A 60 mm suction impeller of glass-filled nylon needs its open side closed and its inlet sealed against air leaking back. Heights count from the fan housing's floor. The nine blades end at 2.1 mm; each is an arc from 13.4 mm radius to 28.8 mm, swept back 57°, and about 1.1 mm thick at its end. Round the inlet the housing has a groove from 11.6 to 13.9 mm radius, 2.7 mm deep below the floor, whose inner lip rises to 1.5 mm. The housing's wall comes within 31.5 mm of the axis. The rotor turns at up to 25,000 rpm in damp air, with 3,000 Pa across it; 50,000 a year.

The tip runs at 78.5 m/s, where a free ring would see ρv² = 1,360 x 78.5² = 8.4 MPa. Glass-filled nylon carries that easily, and as the impeller's own material it can be welded to the blades.

The shroud is a flat disc of 30 mm radius and 1.5 mm thickness, 1 mm above the housing's floor. Nine curved grooves, 1.3 mm wide and 0.4 mm deep, take the blade ends, guide them as they sink in the weld and leave 1.1 mm beneath. On a flat floor a flat blade end would spread the ultrasound over its whole 1.1 mm of width and weld poorly. So a sharp ridge, 0.3 mm high and 0.4 mm wide at its foot, runs along the middle of each floor. It melts first and lets the blade down to the floor at 2.1 mm; its 0.4 x 0.3 / 2 = 0.06 mm² of melt just fits in the gaps beside the blade. Until then the ends stand only 0.1 mm deep in the grooves, so the welding nest has to centre both parts and hold them in line.

Round the 12 mm radius eye a neck, 1.4 mm thick, reaches down into the housing's groove. It runs 0.4 mm from the inner lip, 0.5 mm from the outer wall and 0.9 mm above the bottom. Leaking air has to go down, round and up again, and nothing rubs. Disc, neck, grooves and ridges all draw straight from the mould.

The part in build123d (millimetres):

```python
"""Impeller shroud. The housing's floor lies at z = 33."""

import math
from build123d import *

CUT = Mode.SUBTRACT
DRAFT = 1
IMPELLER_R = 30
EYE_R = 12
BLADES = 9
BLADE_T = 1.3
BLADE_SWEEP = 57
SHROUD_Z = 34
SHROUD_T = 1.5
BLADE_Z = 35.1
NECK_T = 1.4
NECK_Z = 31.2
RIDGE_W = 0.4
RIDGE_H = 0.3


def prism(plan, z0, z1, draft=DRAFT):
    """The plan at z0, extruded to z1 and narrowing on the way."""
    way = Vector(0, 0, abs(z1 - z0))
    solid = Solid.extrude_taper(plan.face(), way, draft) if draft else Solid.extrude(plan.face(), way)
    return (solid if z1 > z0 else solid.mirror(Plane.XY)).moved(Pos(0, 0, z0))


def turned(points):
    """A profile (r, z) revolved about z; a third number rounds that corner."""
    with BuildPart() as part:
        with BuildSketch(Plane.XZ) as profile:
            Polygon(*[p[:2] for p in points], align=None)
            for r, z, radius in (p for p in points if len(p) == 3):
                fillet(profile.vertices().sort_by_distance((r, z, 0))[0], radius)
        revolve(axis=Axis.Z)
    return part.part


def polar(r, degrees):
    return r * math.cos(math.radians(degrees)), r * math.sin(math.radians(degrees))


def blade_line():
    """The middle line of one blade, swept back for a fan that turns anticlockwise."""
    root, tip = EYE_R + 1.4, IMPELLER_R - 1.2
    with BuildLine() as line:
        ThreePointArc(polar(root, 0), polar((root + tip) / 2, -0.67 * BLADE_SWEEP), polar(tip, -BLADE_SWEEP))
    return line.wire()


def blade_plan(thickness):
    """One blade round its middle line."""
    with BuildSketch() as plan:
        SlotArc(blade_line(), thickness)
    return plan.sketch


def weld_ridge():
    """The ridge that melts to weld a blade's end: RIDGE_W wide at the groove's floor, and rooted below it."""
    line = blade_line()
    with BuildPart() as part:
        with BuildSketch(Plane(origin=line @ 0, x_dir=(0, 0, 1), z_dir=line % 0)):
            Polygon((-RIDGE_H, -RIDGE_W), (RIDGE_H, 0), (-RIDGE_H, RIDGE_W), align=None)
        sweep(path=line)
    return part.part.moved(Pos(0, 0, BLADE_Z))


top = SHROUD_Z + SHROUD_T
ridge = weld_ridge()
with BuildPart() as shroud:
    add(turned([(EYE_R, NECK_Z), (EYE_R + NECK_T, NECK_Z), (EYE_R + NECK_T, SHROUD_Z), (IMPELLER_R, SHROUD_Z), (IMPELLER_R, top), (EYE_R, top)]))
    with PolarLocations(0, BLADES):
        add(prism(blade_plan(BLADE_T), top, BLADE_Z, 0), mode=CUT)
        add(ridge)

result = shroud.part
```
